- Job: output shaft of a seabed crawler's track drive. It takes torque from a planetary reducer and carries the hub of the track's sprockets.
- Distances run outward from the bearing's inboard face.
- Reducer: hexagon bore 27.1 across flats, from -27 to -6. It must see torque only.
- Bearing: 35 x 72 x 27, from 0 to 27; the shaft's only support.
- Lip seal for a 45 mm shaft, from 30 to 37.
- Face seal for a 45 mm shaft: its seat bears on a step at 38, and its fitted length is 45. The shaft must back its far end, 60 across.
- Sprocket hub: a recess 76 in diameter with its floor at 92. It has six 9 mm holes on a 60 mm circle, through 8 mm, and one in the middle, through 4 mm.
- Load: 176 N m peak, and 3 kN of belt pull acting at -17.
- Seawater to 100 m outside the face seal.
- 40 a year.

One bearing has to carry the belt's pull, so the shaft is a single stepped piece with its own flange. It is turned from stainless 316, because its outer end stands in the sea.

The seals set the diameter: a 45 mm land runs from the bearing's shoulder to the flange, which stands at 38 + 45 = 83 and so gives the face seal its fitted length. The flange is 76 across and 9 thick, centres the hub, and has six M8 threads.

The pull acts 100 mm from the flange's root: 3,000 x 100 / 8,946 mm³ = 34 MPa.

Inboard, the bearing's 35 mm seat ends in a circlip groove. The hexagon is 27 across flats, 0.1 loose in the reducer, which keeps side load out unless the bearing's tilt moves it by more than half of that, 0.05 mm, to one side. At 176 N m it sees about 48 MPa of shear. Bearing seat and seal land are ground after milling and tapping.

The model, in CadQuery:

```python
"""Drive shaft. Z runs outward along its axis, and the bearing's inboard face, the brief's zero, is at Z = 17."""

import math
import cadquery as cq

REDUCER_END = 11
MAIN_BEARING_U = 17
SHOULDER_U = 44
SEAT_U = 55
LAND_D = 45
SEAL_L = 45
SHAFT_U, SHAFT_AF, DRIVE_FLANGE, DRIVE_FLANGE_T, DRIVE_PCD = -9, 27, 76, 9, 60
SHAFT_FLANGE_U = SEAT_U + SEAL_L
SHAFT_END = SHAFT_FLANGE_U + DRIVE_FLANGE_T

MAIN_BEARING = (35, 48, 72, 27)
MAIN_SEAT = MAIN_BEARING[0] + 0.01
HEX_END = REDUCER_END + 0.5
HEX_R = 15.5
FLANGE_R = DRIVE_FLANGE / 2 - 0.04
DRIVE_SHAFT_SHAPE = [(HEX_R - 2.5, SHAFT_U), (HEX_R, SHAFT_U + 2.5), (HEX_R, HEX_END), (MAIN_SEAT / 2 - 0.6, HEX_END), (MAIN_SEAT / 2, HEX_END + 1), (MAIN_SEAT / 2, SHOULDER_U),
                     (LAND_D / 2 - 0.8, SHOULDER_U), (LAND_D / 2, SHOULDER_U + 2), (LAND_D / 2, SHAFT_FLANGE_U), (FLANGE_R, SHAFT_FLANGE_U), (FLANGE_R, SHAFT_END - 1), (FLANGE_R - 1, SHAFT_END)]
SHAFT_CLIP_GROOVE = (33, MAIN_BEARING_U - 1.6, MAIN_BEARING_U)  # DIN 471, 35
TAP_D, TAP_PITCH = 8, 1.25
TAP_DRILL_D = TAP_D - TAP_PITCH
SCREW_TAP_DEPTH = 13
SCREW_DRILL_DEPTH = SCREW_TAP_DEPTH + math.ceil(2 * TAP_PITCH)


def turned(points):
    """The solid turned about Z from the section between the points (radius, z)."""
    return cq.Workplane("XZ").polyline(points).close().revolve(360, (0, 0, 0), (0, 1, 0))


shaft = turned([*DRIVE_SHAFT_SHAPE, (0, SHAFT_END), (0, SHAFT_U)])

groove_d, groove_start, groove_end = SHAFT_CLIP_GROOVE
clip_groove = (
    cq.Workplane("XY", origin=(0, 0, groove_start))
    .circle(LAND_D / 2)
    .circle(groove_d / 2)
    .extrude(groove_end - groove_start)
)

# Hexagon with a corner on +X
hex_corner_r = SHAFT_AF / 2 / math.cos(math.radians(30))
hex_corners = [
    (hex_corner_r * math.cos(a), hex_corner_r * math.sin(a))
    for a in (math.radians(60 * k) for k in range(6))
]
hex_flats = (
    cq.Workplane("XY", origin=(0, 0, SHAFT_U))
    .circle(LAND_D / 2)
    .polyline(hex_corners)
    .close()
    .extrude(HEX_END - SHAFT_U)
)

# Tapped hole for the end screw, with its drill point
shaft_screw = turned([
    (0, 0),
    (TAP_D / 2, 0),
    (TAP_D / 2, -SCREW_TAP_DEPTH),
    (TAP_DRILL_D / 2, -SCREW_TAP_DEPTH),
    (TAP_DRILL_D / 2, -SCREW_DRILL_DEPTH),
    (0, -SCREW_DRILL_DEPTH - 0.6 * TAP_DRILL_D / 2),
]).translate((0, 0, SHAFT_END))

# Tapped holes through the drive flange
shaft_taps = (
    cq.Workplane("XY", origin=(0, 0, SHAFT_END))
    .polarArray(DRIVE_PCD / 2, 30, 360, 6)
    .circle(TAP_D / 2)
    .extrude(-DRIVE_FLANGE_T)
)

result = shaft.cut(clip_groove).cut(hex_flats).cut(shaft_screw).cut(shaft_taps)
```
